Design the platform of a tabletop basketball kit. Every unit but the catapult, which stands beside it, plugs into it by hand, and it holds two AA cells. Datum: its centre, at table level; limits 155 mm square, 31 mm high.

- Round pegs for 4 mm holes, 5 long, 4.2 across their crests at the root: (-52,-39), (-13,-52), (26,-39), (52,-52), (52,-26).
- Square pegs for 11.1 mm sockets, 6 long, 11.3 across their crests at the root: (-13,13), (-39,13).
- Children also try other places in 13 mm steps.
- Wire springs with 4 mm tails, 5.6 long: (13,0), (13,26), (13,52). They must resist pulling.
- Cells: up to 14.5 x 50.5 mm, side by side at the rear right, removable by finger. Contacts are 9 mm wide, 0.25 thick, up to 15 high, with solder tails 6.5 mm below the cell floor. The minus leaf fills 3.4 mm, the plus button 1.25. A reversed cell must not connect.
- A bottom plate closes the underside with ST2.2 screws, 8 mm long, at (±45.5, ±59.5). Its middle reaches 3.5 mm above the table, its screw cups 18.4.
- Two 1 mm leads run from the solder tails up through the round hole at (26,-13). They get pulled too.

Pegs pull with up to 20 N. We build 60,000 a year.

One ABS injection moulding can form deck, sockets and cell bay together, and 60,000 a year pays for the tool. The shell is 140 mm square, 28 high, with 1.6 mm walls.

Round holes taper like their pegs and run 5.6 mm deep through short tubes, since the deck alone would give a peg only 1.6 mm. Square sockets are 7 mm deep. The three spring holes are 4.3 mm wide with three ribs at the foot that bite the tail by 0.3 mm.

The bay floor lies 12.4 mm above the table, leaving 5.9 mm under the solder tails, of which 2.4 is clear above the bottom plate. Full-height guides cover the contacts' edges. Their lips stand 0.5 mm beyond the plus button, so a reversed cell's flat end stops short. Four sprung clips between the cells reach over them, and a scoop in the left wall admits a finger. Windows under the clips' barbs let the tool form them in a straight pull. Stepped panels and shallow grooves mark the sides.

The part in build123d (millimetres):

```python
"""Base."""

from math import copysign, cos, radians, sin, tan
from build123d import *

WALL = 1.6  # deck and outer walls
THIN = 1.4  # ribs, rims and small shells
DRAFT = 0.6
RIB_D = 0.8
PLAY = 0.15
LEAD_IN = 0.3  # chamfer of bores
PILOT_D = 1.8
CLEAR_D = 2.4
BOSS_D = 4.6
BASE_W, BASE_R, DECK, BEVEL = 140, 9, 28, 5.5
PITCH, GRID = 13, 4  # holes and square sockets, GRID pitches to each side of the middle
HOLE_D, HOLE_DEEP, TUBE_D = 4, 5.6, 6.4
SOCKET_W, SOCKET_R, SOCKET_DEEP = 11, 2.5, 7
LATCH_TOP_W, LATCH_LOW_W, LATCH_R = 27, 20.5, 4
LATCH_STEPS, LATCH_STEP = (3.5, 12, 18), 0.4
SLOT_W, SLOT_H = 11, 1.8
GROOVE_X, GROOVE_W, GROOVE_Z, GROOVE_DEEP = (19.5, 30, 40.5), 4, 17, 0.5
BOTTOM_SCREWS = [(x * 45.5, y * 59.5) for x in (-1, 1) for y in (-1, 1)]
BOTTOM_BOSS_Z = 18.4
COMB_X, COMB_Y, COMB_Z, COMB_L, COMB_PITCH = 32.9, -PITCH, 15, 8, 2.6  # grips the cell leads
CELL_D = 14.3
CELL_L = 50.3
BAY_X, BAY_Y, BAY_W, BAY_FLOOR, CELL_PITCH = 38.5, 25, 31, 12.4, 16.7
SCOOP_W, SCOOP_OUT, SCOOP_DEEP = 14, 11, 13  # finger room beside the left cell's plus end
CLIP_W, CLIP_T, CLIP_H, CLIP_CATCH, CLIP_BARB, CLIP_Y = 7, 1.3, 12.8, 10.5, 0.75, (10.5, 19.5)
SIGN_L, SIGN_W, SIGN_DEEP, SIGN_Y = 6, 1.2, 0.3, 20  # polarity signs in the floor
STRIP_T = 0.25
CONTACT_W = 9
LEAF_R = 1
LEAF_CROWN = 0.3
LEAF_L = 8.8
LEAF_LEAN = 4
BUTTON_H = 1
TAIL_W = 3.2
GUIDE_H = 15
GUIDE_OUT = 1.75
GUIDE_LIP = 1
GUIDE_SLIT = 0.35
LEAF_OUT = 2 * STRIP_T + 2 * LEAF_R + LEAF_CROWN + LEAF_L * sin(radians(LEAF_LEAN))
BUTTON_OUT = STRIP_T + BUTTON_H
CONTACT_Y = (CELL_L + LEAF_OUT + BUTTON_OUT) / 2  # from the bay's middle to a contact's back
BAY_L = 2 * CONTACT_Y + 0.4
SPRING_HOLE_D, SPRING_BITE, SPRING_GRIP = 4.3, 0.3, 2  # the tail clears its hole and bites into three short ribs at its foot
SPRINGS = [(PITCH, y * PITCH) for y in (0, 2, 4)]
WIRE_D = 1
WIRE_PINCH = 0.8


def polar(radius, angle, centre=(0, 0)):
    return centre[0] + radius * cos(radians(angle)), centre[1] + radius * sin(radians(angle))


def slope(height, angle=DRAFT):
    return height * tan(radians(angle))


def pads(z, places, width, length=None, radius=0):
    """Circles, or rectangles with a length, at those places on the level z."""
    with BuildSketch(Plane.XY.offset(z)) as sketch:
        with Locations(*places):
            if length is None:
                Circle(width / 2)
            elif radius:
                RectangleRounded(width, length, radius)
            else:
                Rectangle(width, length)
    return sketch.sketch


def drafted(sketch, amount, angle=DRAFT, mode=Mode.ADD):
    """Extrudes a level sketch into the part that is being built; its sides close in by the draft angle."""
    solids = []
    for face in sketch.faces():
        way = Vector(0, 0, 1 if amount > 0 else -1)
        solid = Solid.extrude(face, way * abs(amount))
        sides = [f for f in solid.faces() if abs(f.normal_at().Z) < 0.5]
        solids.append(solid.draft(sides, Plane(face.center(), z_dir=way), angle))
    add(solids, mode=mode)


def pilots(z, places, depth):
    """Cuts holes for tapping screws, each with a lead-in."""
    drafted(pads(z, places, PILOT_D), depth, mode=Mode.SUBTRACT)
    drafted(pads(z, places, CLEAR_D), copysign(2 * LEAD_IN, depth), angle=35, mode=Mode.SUBTRACT)


def profile(plane, *corners):
    """A polygon on a plane; a corner's third number rounds it."""
    points = [c[:2] for c in corners]
    if sum(a[0] * b[1] - a[1] * b[0] for a, b in zip(points, points[1:] + points[:1])) < 0:
        points.reverse()
    with BuildSketch(plane) as sketch:
        Polygon(*points, align=None)
        for x, y, radius in (c for c in corners if len(c) > 2):
            fillet(sketch.vertices().sort_by_distance((x, y, 0))[0], radius)
    return sketch.sketch


def mirrored(*corners):
    """The right half of an outline, and then its left half."""
    return [*corners, *((-c[0], *c[1:]) for c in reversed(corners))]


ORIGIN = [(0, 0)]
SCOOP_AT = (BAY_X - BAY_W / 2, PITCH)
DECK_GRID = [(i, j) for i in range(-GRID, GRID + 1) for j in range(-GRID, GRID + 1) if (i < 2 or j < 0) and (i, j) != (1, 1)]
SOCKETS = [(i * PITCH, j * PITCH) for i, j in DECK_GRID if i % 2 and j % 2]
HOLES = [(i * PITCH, j * PITCH) for i, j in DECK_GRID if not (i % 2 and j % 2)]
CELLS = [(BAY_X + way * CELL_PITCH / 2, way) for way in (-1, 1)]  # its x, and the way along y that its plus end points
CONTACTS = [(x, end) for x, _ in CELLS for end in (-1, 1)]
TAIL_SLOTS = [(x, BAY_Y + end * (CONTACT_Y - 0.6)) for x, end in CONTACTS]
CLIPS = [Pos(BAY_X, BAY_Y + s * y, BAY_FLOOR) * Rot(0, 0, turn) for y, turn in zip(CLIP_Y, (180, 0)) for s in (-1, 1)]
CLIP_FACE, CLIP_TIP = (CELL_PITCH - CELL_D) / 2 - 2 * PLAY, (CELL_PITCH - CELL_D) / 2 + CLIP_BARB
COMB_SLOTS = [(COMB_X, COMB_Y + s * COMB_PITCH / 2) for s in (1, -1)]
SIDES = [Rot(0, 0, a) for a in (0, 90, 180, 270)]


def base_block(inset):
    """The bevelled block of the base, that far under its skin."""
    skirt = DECK - BEVEL - inset * tan(radians(22.5))
    with BuildPart() as block:
        drafted(pads(0, ORIGIN, BASE_W - 2 * inset, BASE_W - 2 * inset, BASE_R - inset), skirt)
        drafted(block.faces().sort_by(Axis.Z)[-1], DECK - inset - skirt, angle=45)
    return block.part


def latch_recess():
    """The front latch panel, wider and deeper at each step. It is only a relief"""
    outline = profile(Plane.XZ, *mirrored((LATCH_LOW_W / 2, LATCH_STEPS[0], LATCH_R), (LATCH_TOP_W / 2, DECK)))
    stairs = []
    for k, (low, top) in enumerate(zip(LATCH_STEPS, (*LATCH_STEPS[1:], DECK))):
        y = -BASE_W / 2 + WALL + k * LATCH_STEP
        stairs += [(y + slope(low), low), (y + slope(top), top)]
    with BuildPart() as recess:
        extrude(outline, BASE_W)
        extrude(profile(Plane.YZ, *stairs, (-BASE_W, DECK), (-BASE_W, LATCH_STEPS[0])), BASE_W, both=True, mode=Mode.INTERSECT)
    return recess.part


def latch_backing():
    """The wall behind the front latch panel, before the slot is cut into its foot."""
    low, skin = LATCH_STEPS[0] - WALL, -BASE_W / 2 + WALL / 2
    back = -BASE_W / 2 + 2 * WALL + 0.2
    with BuildPart() as backing:
        extrude(profile(Plane.XZ, *mirrored((LATCH_LOW_W / 2 + WALL - 0.2, low, LATCH_R + WALL), (LATCH_TOP_W / 2 + WALL, DECK))), BASE_W)
        side = profile(Plane.YZ, (skin, low), (back, low), (back + 2 * LATCH_STEP, DECK), (skin + 0.3, DECK))
        extrude(side, BASE_W, both=True, mode=Mode.INTERSECT)
        add(base_block(WALL / 2), mode=Mode.INTERSECT)
    return backing.part


def latch_slot():
    """The room under the front latch panel, which opens the slot."""
    y, top = -BASE_W / 2 + WALL, LATCH_STEPS[0] + SLOT_H
    with BuildPart() as slot:
        extrude(profile(Plane.YZ, (y, 0), (y + 3, 0), (y + 3, top), (y + slope(top), top)), SLOT_W, both=True)
        extrude(profile(Plane.XZ, *mirrored((SLOT_W / 2 + 0.1, 0), (SLOT_W / 2, top, 0.6))), BASE_W, mode=Mode.INTERSECT)
    return slot.part


def edge_grooves():
    """Three shallow grooves on each side of the front latch panel, over the bevel."""
    y = -BASE_W / 2 + GROOVE_DEEP
    knee = DECK - BEVEL - GROOVE_DEEP * tan(radians(22.5))
    with BuildPart() as grooves:
        for x in (s * x for x in GROOVE_X for s in (-1, 1)):
            corners = mirrored((GROOVE_W / 2 - 0.2, GROOVE_Z, 1.2), (GROOVE_W / 2, DECK + 1))
            extrude(profile(Plane.XZ, *((x + c[0], *c[1:]) for c in corners)), BASE_W)
        skin = (y, 0), (y + slope(knee), knee), (y + slope(knee) + DECK - knee + 1, DECK + 1), (-BASE_W, DECK + 1), (-BASE_W, 0)
        extrude(profile(Plane.YZ, *skin), BASE_W, both=True, mode=Mode.INTERSECT)
    return grooves.part


def cell_clip():
    """A sprung finger between the cells. Its barb reaches over the cell on its +x side and keeps it against the bay's wall."""
    back, lean = CLIP_FACE - CLIP_T, slope(CLIP_H)
    barb = (CLIP_FACE + slope(CLIP_CATCH - 1), CLIP_CATCH - 1), (CLIP_TIP, CLIP_CATCH), (CLIP_TIP - slope(0.5), CLIP_CATCH + 0.5), (CLIP_FACE, CLIP_H)
    with BuildPart() as clip:
        extrude(profile(Plane.XZ, (back, 0), (CLIP_FACE, 0), *barb, (back + lean, CLIP_H)), CLIP_W, both=True)
        drafted(pads(0, ORIGIN, CLIP_W, CLIP_W), CLIP_H, mode=Mode.INTERSECT)
    return clip.part


def clip_window():
    """The room under a clip's barb, open through the floor."""
    face = (CLIP_FACE - slope(THIN), -THIN), (CLIP_FACE + slope(CLIP_CATCH - 1), CLIP_CATCH - 1)
    with BuildPart() as window:
        extrude(profile(Plane.XZ, *face, (CLIP_TIP, CLIP_CATCH), (CLIP_TIP + slope(CLIP_CATCH + THIN, 5), -THIN)), CLIP_W, both=True)
        drafted(pads(-THIN, ORIGIN, 2 * CLIP_W, CLIP_W + 2 * slope(THIN)), CLIP_H, mode=Mode.INTERSECT)
    return window.part


def finger_scoop(grow):
    """A round-ended well that opens into the bay; grown, it is the wall round it."""
    with BuildPart() as scoop:
        with BuildSketch(Plane.XY.offset(DECK), mode=Mode.PRIVATE) as plan:
            with Locations(SCOOP_AT):
                SlotOverall(2 * (SCOOP_OUT + grow), SCOOP_W + 2 * grow)
        drafted(plan.sketch, -SCOOP_DEEP - grow)
        fillet(scoop.edges().group_by(Axis.Z)[0], 4 + grow)
    return scoop.part


def contact_guide():
    """A slit for a contact that faces +y. At a plus end its lips stop a reversed cell short of the button, which only the pip reaches."""
    taper = 2 * slope(GUIDE_H)
    with BuildPart() as guide:
        drafted(pads(0, [(0, (GUIDE_OUT - 1) / 2)], CONTACT_W + 2 * GUIDE_LIP + 2 * taper, GUIDE_OUT + 1), GUIDE_H)
        chamfer(guide.edges().group_by(Axis.Z)[-1].sort_by(Axis.Y)[-1], 0.4)
    with BuildPart() as slit:
        drafted(pads(GUIDE_H, [(0, GUIDE_SLIT / 2)], CONTACT_W + taper, GUIDE_SLIT + taper), -GUIDE_H)
        drafted(pads(GUIDE_H, [(0, GUIDE_OUT / 2 + PLAY)], CONTACT_W - 2 * GUIDE_LIP + taper, GUIDE_OUT + taper), -GUIDE_H)
    return guide.part, slit.part


under, bay = DECK - WALL, [(BAY_X, BAY_Y)]
grow = 2 * slope(DECK - BAY_FLOOR)
with BuildPart() as hole:  # tapered like the pegs, with a lead-in
    drafted(pads(0, ORIGIN, HOLE_D), -HOLE_DEEP)
    drafted(pads(0, ORIGIN, HOLE_D + 0.6), -0.5, angle=45)
with BuildPart() as spring_hole:
    ribs = [polar((HOLE_D - SPRING_BITE + RIB_D) / 2, a) for a in (0, 120, 240)]
    drafted(pads(0, ORIGIN, SPRING_HOLE_D), -HOLE_DEEP)
    drafted(pads(-HOLE_DEEP, ribs, RIB_D + 2 * slope(HOLE_DEEP)), SPRING_GRIP, mode=Mode.SUBTRACT)
    drafted(pads(SPRING_GRIP - HOLE_DEEP, ribs, RIB_D + 2 * slope(HOLE_DEEP - SPRING_GRIP)), 2 * LEAD_IN, angle=20, mode=Mode.SUBTRACT)
    drafted(pads(0, ORIGIN, SPRING_HOLE_D + 0.4), -0.7, angle=45)
with BuildPart() as socket:
    drafted(pads(0, ORIGIN, SOCKET_W + 0.1, SOCKET_W + 0.1, SOCKET_R), -SOCKET_DEEP)
    drafted(pads(0, ORIGIN, SOCKET_W + 0.7, SOCKET_W + 0.7, SOCKET_R + 0.3), -0.5, angle=45)
with BuildPart() as base:
    add(base_block(0))
    add(base_block(WALL), mode=Mode.SUBTRACT)
    with Locations(*SIDES):
        add(latch_backing())
        add(latch_recess(), mode=Mode.SUBTRACT)
        add(latch_slot(), mode=Mode.SUBTRACT)
        add(edge_grooves(), mode=Mode.SUBTRACT)
    # cell bay with its finger scoop, clips and polarity signs
    drafted(pads(under, bay, BAY_W + grow + 2 * THIN, BAY_L + grow + 2 * THIN, 1 + THIN), BAY_FLOOR - THIN - under)
    add(finger_scoop(THIN))
    drafted(pads(DECK, bay, BAY_W + grow, BAY_L + grow, 1), BAY_FLOOR - DECK, mode=Mode.SUBTRACT)
    add(finger_scoop(0), mode=Mode.SUBTRACT)
    with Locations(*CLIPS):
        add(cell_clip())
        add(clip_window(), mode=Mode.SUBTRACT)
    extrude(pads(BAY_FLOOR, [(x, BAY_Y + end * SIGN_Y) for x, end in CONTACTS], SIGN_L, SIGN_W), -SIGN_DEEP, mode=Mode.SUBTRACT)
    extrude(pads(BAY_FLOOR, [(x, BAY_Y + way * SIGN_Y) for x, way in CELLS], SIGN_W, SIGN_L), -SIGN_DEEP, mode=Mode.SUBTRACT)
    # guides that cover the contacts' edges
    guide, slit = contact_guide()
    with Locations(*[Pos(x, BAY_Y + end * CONTACT_Y, BAY_FLOOR) * Rot(0, 0, 90 + 90 * end) for x, end in CONTACTS]):
        add(guide)
        add(slit, mode=Mode.SUBTRACT)
    extrude(pads(BAY_FLOOR, TAIL_SLOTS, TAIL_W + 0.6, 1.2), -THIN, mode=Mode.SUBTRACT)
    # bosses for the bottom's screws
    drafted(pads(under, BOTTOM_SCREWS, BOSS_D + 0.2), BOTTOM_BOSS_Z - under)
    pilots(BOTTOM_BOSS_Z, BOTTOM_SCREWS, under - BOTTOM_BOSS_Z)
    # square sockets and peg holes
    drafted(pads(under, SOCKETS, SOCKET_W + 2 * THIN, SOCKET_W + 2 * THIN, SOCKET_R + THIN), WALL - THIN - SOCKET_DEEP)
    with Locations(*[(x, y, DECK) for x, y in SOCKETS]):
        add(socket.part, mode=Mode.SUBTRACT)
    drafted(pads(under, HOLES, TUBE_D), WALL - HOLE_DEEP, angle=1)
    with Locations(*[(x, y, DECK) for x, y in HOLES if (x, y) not in SPRINGS]):
        add(hole.part, mode=Mode.SUBTRACT)
    with Locations(*[(x, y, DECK) for x, y in SPRINGS]):
        add(spring_hole.part, mode=Mode.SUBTRACT)
    # a comb under the socket in front of the bay takes a pull on the cell leads
    drafted(pads(DECK - SOCKET_DEEP - THIN, [(COMB_X, COMB_Y)], THIN, COMB_L), COMB_Z + SOCKET_DEEP + THIN - DECK)
    drafted(pads(COMB_Z, COMB_SLOTS, 2 * THIN, WIRE_PINCH), 2 * WIRE_D, mode=Mode.SUBTRACT)

result = base.part
```
